A ring piston has to raise a valve's main piston by 3 mm, so that the lower disc's seat can be flushed. Yearly number: 800.

Heights are from the actuator's underside. At rest your part stands on the flange of another piston, at 38.5, and slides on that piston's 40 mm hub. The cylinder's bore is 121 mm up to a step at 59.5, whose flat begins at 119 mm and serves as your stop. The main piston's underside is at 62, open inside 63 mm; it resists with up to 1.8 kN. A shaft collar 56 mm across starts at 61 and has to stay clear.

When the upper disc is lifted instead, the flange rises 4 mm and takes your part along. The main piston must not be touched then; keep 1 mm.

Dry air at 6 to 8 bar arrives round the flange's outer edge.

The rest height comes from the case in which this piston must do nothing. The flange can carry it up 4 mm and 1 mm has to remain, so its top lies at 62 - 5 = 57. Its own stroke is therefore 8 mm: 5 mm free, then 3 mm of lift, until the body's shoulder at 51.5 meets the step at 59.5.

Only a rim of 33 to 46 mm radius reaches up to the main piston. Its inside clears the collar by 5 mm and lies outside the main piston's opening.

A 72 mm sole keeps the outer part 3 mm above the flange, so air from the edge gets under it at once. At 6 bar the force is 0.6 x π(60.5² - 20²) = 6.1 kN against 1.8 kN. At 8 bar it is 8.2 kN, and the step takes 6.4 kN on 225 mm², 28 MPa.

The ring is 10 mm high, with a seal groove in both running faces. It is turned from 6061-T6, both faces in one chucking so that they are coaxial, and hard anodised against wear.

CAD program (OpenSCAD, mm):

```openscad
// Lower lift piston. Floats on the upper lift piston's hub; its rim pushes the main piston.
// z = 0 is the underside of its sole, at rest 38.5 above the actuator's underside.

$fn = 180;

GROOVE_W = 3.15;
GROOVE_DEPTH = 2.2;
EDGE = 0.5;
UPPER_LIFT = 3;
LIFT_GAP = 1;
ACT_FLOOR = 33;
LIFT_BORE = 60.5;
PISTON_H = 10;
PISTON_PLAY = 0.1;
LOWER_SOLE = 36;
LOWER_SOLE_H = 3;
LIFT_FLANGE_T = 5;
LIFT_FLANGE = ACT_FLOOR + EDGE;
LOWER_PISTON = LIFT_FLANGE + LIFT_FLANGE_T;
UPPER_TRAVEL = LIFT_GAP + UPPER_LIFT;
UPPER_STOP = LOWER_PISTON + UPPER_TRAVEL;
LOWER_LIFT_SEAL = LOWER_PISTON + LOWER_SOLE_H + PISTON_H / 2;
MAIN_PISTON = 62;
UPPER_HUB = 20;
LIFT_RIM = [33, 46];

// The corners of a groove centred on z; a negative width where the outline runs downward.
function groove(r, floor_r, z, width) = [
    [r, z - width / 2],
    [floor_r, z - width / 2],
    [floor_r, z + width / 2],
    [r, z + width / 2]
];

// Up a piston's outside, past its seal.
function piston_skirt(bore, z = 0, height = PISTON_H) =
    let (r = bore - PISTON_PLAY, top = z + height) [
        [r - EDGE, z],
        [r, z + EDGE],
        each groove(r, bore - GROOVE_DEPTH, z + height / 2, GROOVE_W),
        [r, top - 0.3],
        [r - 0.3, top]
    ];

// Down a ring piston's bore, past its seal.
function piston_bore(shaft, top, seal) =
    let (r = shaft + PISTON_PLAY) [
        [r + EDGE, top],
        [r, top - EDGE],
        each groove(r, shaft + GROOVE_DEPTH, seal, -GROOVE_W),
        [r, EDGE],
        [r + EDGE, 0]
    ];

inner = LIFT_RIM[0];
outer = LIFT_RIM[1];
back = LOWER_SOLE_H + PISTON_H;
top = MAIN_PISTON - LIFT_GAP - UPPER_STOP;

module piston() {
    rotate_extrude()
        polygon([
            [LOWER_SOLE, 0],
            [LOWER_SOLE, LOWER_SOLE_H],
            each piston_skirt(LIFT_BORE, LOWER_SOLE_H),
            [outer, back],
            [outer, top - EDGE],
            [outer - EDGE, top],
            [inner, top],
            [inner, back],
            each piston_bore(UPPER_HUB, back, LOWER_LIFT_SEAL - LOWER_PISTON)
        ]);
}

piston();
```
